- Six of these hang a camera gimbal under a multirotor and keep propeller vibration out of the picture.
- Each joins two plates of 1.6 mm, one above the other, with 10 mm between their faces.
- Plate holes: 6.6 mm, in line, in round ears of 12 mm. The nearest neighbour is 25 mm away.
- Hanging load: 260 g in all, an average of 0.43 N on each. A hand may pull the gimbal with 20 N, or 3.3 N each if shared.
- The user fits them by hand, without tools or loose fasteners, and replaces torn ones.
- Outdoor use in dry weather.
- Yearly need: 30,000.

With only about half a newton on each, a solid rubber post would hardly give, so the damper is a hollow bulb. Silicone is soft and can be stretched far, both in the mould and in the hand.

The bulb is 12.5 mm across, and its wall is 1.2 mm at the middle, where it should flex. Toward the plates the wall thickens into shoulders that bear round the holes.

At each end a 6.6 mm neck fills the plate's hole, and an 11 mm flange, 1.5 mm thick, lies behind the plate. The weight pulls on these flanges. A 4.4 mm bore runs through both ends, so that a flange can be folded and buttoned through the hole.

It is moulded in two halves that part along the axis, on a core. The mouth must stretch from 4.4 to 10.1 mm to come off that core, 2.3 times. Stiffness and pull-out force are to be tested.

The part in build123d (millimetres):

```python
"""Damper."""

from build123d import *

BOARD_T = 1.6
EAR_HOLE = 6.6
DAMPER_GAP, DAMPER_D, DAMPER_FLANGE, DAMPER_LIP, DAMPER_BORE, DAMPER_WALL = 10, 12.5, 11, 1.5, 4.4, 1.2


def damper_section(wall=0):
    """Half the outside of a damper; with a wall, half of its hollow."""
    half, neck, rim = DAMPER_GAP / 2, EAR_HOLE / 2, DAMPER_FLANGE / 2
    top = half + BOARD_T + DAMPER_LIP
    with BuildSketch(Plane.XZ) as section:
        with BuildLine():
            if wall:
                end = [(DAMPER_BORE / 2, half - wall / 2), (DAMPER_BORE / 2, top), (0, top)]
            else:
                end = [(rim - 1, half), (neck, half), (neck, half + BOARD_T), (rim, half + BOARD_T), (rim, top - 0.5), (rim - 0.5, top), (0, top)]
            Polyline(*end, *[(r, -z) for r, z in end[::-1]])
            ThreePointArc(end[0], (DAMPER_D / 2 - wall, 0), (end[0][0], -end[0][1]))
        make_face()
    return section.sketch


with BuildPart() as damper:
    revolve(damper_section(), Axis.Z)
    revolve(damper_section(DAMPER_WALL), Axis.Z, mode=Mode.SUBTRACT)

result = damper.part
```
